The rear column of a serving robot's tray arch needs its outer skin. Guests see it, and it stiffens the two uprights inside.

Datum: x from the middle, y outward from the column's inner face, z up from the sill it stands on.
- Uprights: flat flanges facing outward at y 29.8, from x 40 to 55 on each side.
- A removable inner panel, 310.4 wide and 1.2 thick, closes the column; its face is at y 0.
- The arch starts to turn into the roof at z 710.7, where a curved skin will continue this section.
- The sill ends at y 35.5 for x up to ±134, and slopes to y 12 at x ±179. Stay on it.
- Load: shares 720 N down with the uprights.
- Wiped daily, knocked by chairs.
- 1,000 a year.

A constant section 711 mm long is quick to fold and needs no tool of its own. The sheet is 1.21 mm DC01, laser-cut, bent four times, welded to the uprights and painted with the tower.

The middle is flat over 180 mm and lies 31 mm out, directly on the uprights' flanges. A plain box of that depth would overhang the sill's sloping corners, which allow only 23 mm at x 157. So the sides fall back by 15° to 13 mm.

Returns 13 mm deep end flush with the inner panel's face. Between them are 311.6 mm, which leaves the panel 0.6 mm on each side. They are folded first, then the shallow facets.

Even alone, the skin would carry 720 N at under 2 MPa. Its gauge is for dents and welding.

The part in CadQuery (millimetres):

```python
"""Rear cover. It hangs down from z = 0, where the arch starts to turn, to the sill at z = -710.7; its face looks toward -y, and the column's inner face lies at y = -43.5."""

import cadquery as cq

SKIN = 1.21
PLATE = 3.04
HEAVY = 4.76
RIM_T = HEAVY
RIM_Z = 350
STANDOFF_H = 25
DECK_Z = RIM_Z - RIM_T + STANDOFF_H
DECK_TOP = DECK_Z + PLATE
TOWER_X, FACET_X = 157, 90
ARCH_Z = 1084
LINER_R, EDGE_R, FACE_R = 43.5, 56.5, 74.5
TOWER_H = ARCH_Z - DECK_TOP
SKIN_R = 1.3


def tower_outline(back):
    """The arch's outer outline, with the arch's centre at the origin and the face toward -y, closed at y = back."""
    half = [(FACET_X, -FACE_R), (TOWER_X, -EDGE_R), (TOWER_X, back)]
    return cq.Workplane("XY").polyline([(-x, y) for x, y in half[::-1]] + half).close()


# The hollow runs out through the open back
hollow = (
    tower_outline(0)
    .offset2D(-SKIN)
    .extrude(-TOWER_H)
    .edges("|Z and (not >Y)")
    .fillet(SKIN_R)
)

cover = (
    tower_outline(-LINER_R)
    .extrude(-TOWER_H)
    .edges("|Z and (not >Y)")
    .fillet(SKIN_R + SKIN)
    .cut(hollow)
)

result = cover
```
